A wall on the outer arm of a 51 g quadrotor must swing freely between 110° from flat in flight and 7° from flat when the arm folds. The part wanted is the hinge between that wall and the motor-carrying floor, 40 a year. Both tiles are 29 mm long from the vertex where the arm's hinges meet, and their stiff skins end 0.9 mm either side of the hinge line. The hinge is held between adhesive sheets inside both tiles. Other hinges need the tiles' cores near the vertex: in the floor beyond 4 mm from the line, up to 14 mm along; in the wall above 4 mm, up to 7 mm along. In the first 4 mm along, their share of both tiles begins at a line that leaves the vertex at 45°. About 1 N of shear runs along the hinge at full thrust. In a collision a trigger pushes the wall past its dead centre at 90°. From about 80° on, thrust alone drives the fold, so resistance to turning must be small.

A pin hinge would add mass and play, so this is a single 0.025 mm PET film, laser-cut as a field of the frame's core sheet, laminated flat and then creased to 110°. Creased in the flight pose, it helps to hold that pose.

To soften the hinge, the film is cut out from 7 to 15 mm along the line, and it starts 2.7 mm from the vertex, where several folds would otherwise meet. That leaves 4.3 + 14 = 18.3 mm of film across the gap. The shear is 1 N / (18.3 × 0.025) = 2.2 MPa, so strength is no reason to keep more.

Both leaves fill the tile cores wherever no other hinge needs them, which gives the adhesive the largest area. Slits 0.15 mm wide part them from the neighbouring fields.

The part in FreeCAD (millimetres):

```python
"""Outer hinge film."""

import FreeCAD as App
import Part
from FreeCAD import Vector
from math import cos, radians, sin, sqrt, tan

FILM = 0.025
WIDE_GAP, NARROW_GAP = 0.9, 0.5  # from a hinge line to the skins, which stay 0.25 apart in folds of 110 and 70 degrees
CREASE = 0.05  # the film is as long as the flat gap, and is creased sharp on the hinge line, about which it then turns
RELIEF = 0.6  # off the tiles' corners at the vertex
FILM_CLEAR = 2.7  # the film is cut away so far round the vertex
WEB_LAP = 0.6  # the bare film of a hinge runs square so far past the gap
PARTING, PARTING_AT, KNEE_FIELD, SEAM_FIELD = 0.15, 4, 14, 7
KEY_HOLE = 1.2  # for the stop's pegs and for locating pins; one keys the mount's glue
SECTOR = 85  # of each wall at the vertex
FLIGHT = 110  # the walls on their stops
KNEE_W, TIP_W = 15, 4.5
KNEE_END = 3
WAIST = (8, 9)  # where the outer floor's taper starts: along, across
OUTER_L = 29
WAIST_R = 4
HUMP_H, HUMP_FROM, HUMP_TO, HUMP_FOOT = 10.6, 2.6, 6, 7.5
WALL_WAIST, WALL_TIP = (10.4, 5.3), 2.5
OUTER_WINDOW = (7, 15)  # the film is cut out of the long hinges here, which softens them
MOUNT_KEY_AT = (19, -3.2)


def sind(a): return sin(radians(a))


def cosd(a): return cos(radians(a))


def tand(a): return tan(radians(a))


def plate(points):
    """A sheet of film with these corners, halfway through which lies the XY plane."""
    corners = [Vector(x, y, -FILM / 2) for x, y in points]
    return Part.Face(Part.makePolygon(corners + corners[:1])).extrude(Vector(0, 0, FILM))


def outer_floor():
    tile = plate([
        (NARROW_GAP + RELIEF, -WIDE_GAP), (NARROW_GAP, -WIDE_GAP - RELIEF), (NARROW_GAP, -KNEE_W), (KNEE_END, -KNEE_W),
        (WAIST[0], -WAIST[1]), (OUTER_L, -TIP_W), (OUTER_L, -WIDE_GAP),
    ])
    return tile.cut(Part.makeCylinder(KEY_HOLE / 2, 2, Vector(*MOUNT_KEY_AT, -1)))


def seam_edge(height):
    """How far from the vertex a wall's edge lies at that height, beside the hinge between the walls."""
    return height / tand(SECTOR) + NARROW_GAP / sind(SECTOR)


def outer_wall():
    relief_top = WIDE_GAP + RELIEF * sind(SECTOR)
    tile = plate([
        (seam_edge(WIDE_GAP) + RELIEF, WIDE_GAP), (OUTER_L, WIDE_GAP), (OUTER_L, WALL_TIP), WALL_WAIST,
        (HUMP_TO, HUMP_H), (HUMP_FROM, HUMP_H), (seam_edge(HUMP_FOOT), HUMP_FOOT), (seam_edge(relief_top), relief_top),
    ])
    waist = [e for e in tile.Edges if e.CenterOfMass.distanceToPoint(Vector(*WALL_WAIST, 0)) < 0.001]
    return tile.makeFillet(WAIST_R, waist)


def hinge_field(reach, side, edge):
    """The part of a tile's core that belongs to the hinge, bounded by the slits between the core's fields."""
    half = PARTING / 2
    return plate([(x, side * y) for x, y in (
        (half * sqrt(2), 0),
        (PARTING_AT + half * (sqrt(2) - 1), PARTING_AT - half),
        (reach + half, PARTING_AT - half),
        (reach + half, edge),
        (OUTER_L, edge),
        (OUTER_L, 0),
    )])


def web_strip(start, end):
    """The bare film across the gap, creased along the hinge line."""
    web = WIDE_GAP + WEB_LAP
    bend = CREASE + FILM / 2
    centre = Vector(start, -bend * tand(FLIGHT / 2), bend)
    tip = Vector(start, web * cosd(FLIGHT), web * sind(FLIGHT))

    def ray(r, a): return Vector(0, r * cosd(a), r * sind(a))

    turned = FLIGHT - 90
    outer = [centre + ray(CREASE + FILM, a) for a in (-90, (turned - 90) / 2, turned)]
    inner = [centre + ray(CREASE, a) for a in (turned, (turned - 90) / 2, -90)]
    outer_start, inner_end = Vector(start, -web, -FILM / 2), Vector(start, -web, FILM / 2)
    outer_tip, inner_tip = tip + ray(FILM / 2, turned), tip - ray(FILM / 2, turned)
    profile = Part.Wire([
        Part.LineSegment(outer_start, outer[0]).toShape(),
        Part.Arc(*outer).toShape(),
        Part.LineSegment(outer[2], outer_tip).toShape(),
        Part.LineSegment(outer_tip, inner_tip).toShape(),
        Part.LineSegment(inner_tip, inner[0]).toShape(),
        Part.Arc(*inner).toShape(),
        Part.LineSegment(inner[2], inner_end).toShape(),
        Part.LineSegment(inner_end, outer_start).toShape(),
    ])
    return Part.Face(profile).extrude(Vector(end - start, 0, 0))


floor_leaf = outer_floor().common(hinge_field(KNEE_FIELD, -1, KNEE_W))
wall_leaf = outer_wall().common(hinge_field(SEAM_FIELD, 1, HUMP_H))
wall_leaf = wall_leaf.rotated(Vector(0, 0, 0), Vector(1, 0, 0), FLIGHT)

spans = [(FILM_CLEAR, OUTER_WINDOW[0]), (OUTER_WINDOW[1], OUTER_L)]
strips = [web_strip(start, end) for start, end in spans]

result = floor_leaf.multiFuse([wall_leaf] + strips).removeSplitter()
Part.show(result)
```
